- Keeps a 25 mm welding cable apart from the thin motor cables round it, inside a robot's hollow roll joint.
- Datum: the shoulder in the forearm that ends its 58.2 mm seat. The seat is 16 mm deep.
- From 240 to 251 mm behind the shoulder, a plastic ring of 58.5 mm bore surrounds the other end. The ring stands still while forearm and sleeve turn ±180°. At 251 mm it has a step.
- Round the sleeve lies a shaft of 76 mm bore, with an 8.5 mm cable bundle between them.
- A rubber collar of 56.8 mm bore grips it from 136 to 144 mm.
- The welding cable slides and rubs inside. Dust and some spatter get in.
- 300 a year.

The diameter is settled from outside. The 76 mm shaft less an 8.5 mm bundle on each side leaves 59 mm, so the sleeve is 58. A 1.5 mm wall then gives the welding cable a 55 mm bore, more than twice its own thickness.

Nothing loads the sleeve except rubbing cables, so a length of drawn 6061 tube does the job. It is faced and chamfered at both ends and anodised against wear. The 0.5 mm chamfers, inside and out, keep the edges from cutting either cable and help the rubber collar over the end.

It is 249 mm long. That bottoms it on the forearm's shoulder and leaves 2 mm before the ring's step, so turning parts never touch end to end. The last 9 mm run inside the ring with 0.25 mm all round, a gap that keeps out most dust without a rubbing seal.

In its seat it has 0.1 mm all round, which retaining compound fills. No screw or shoulder takes up room.

The seat alone does not hold the far end true enough for the ring. An error of 0.05 mm in squareness across the 57 mm end face becomes 0.2 mm there, and the play in the seat adds 0.1 mm, which is more than the 0.25 mm gap. So before the compound sets, the far end is trued to the roll axis within 0.1 mm, with the forearm turning under a dial gauge, and wedged in the shaft until it has set.

The part in CadQuery (millimetres):

```python
"""Conduit sleeve. z runs along it toward the forearm's shoulder, which lies at z = 254; the end in the plastic ring lies at z = 5."""

import cadquery as cq

LEAD_IN = 0.5

DRUM_REAR = -2
CONDUIT_BORE = 55
CONDUIT_D = 58
CONDUIT_START, CONDUIT_END = DRUM_REAR + 7, 254

sleeve = (
    cq.Workplane("XY", origin=(0, 0, CONDUIT_START))
    .circle(CONDUIT_D / 2)
    .circle(CONDUIT_BORE / 2)
    .extrude(CONDUIT_END - CONDUIT_START)
    .faces("|Z")
    .edges()
    .chamfer(LEAD_IN)
)

result = sleeve
```
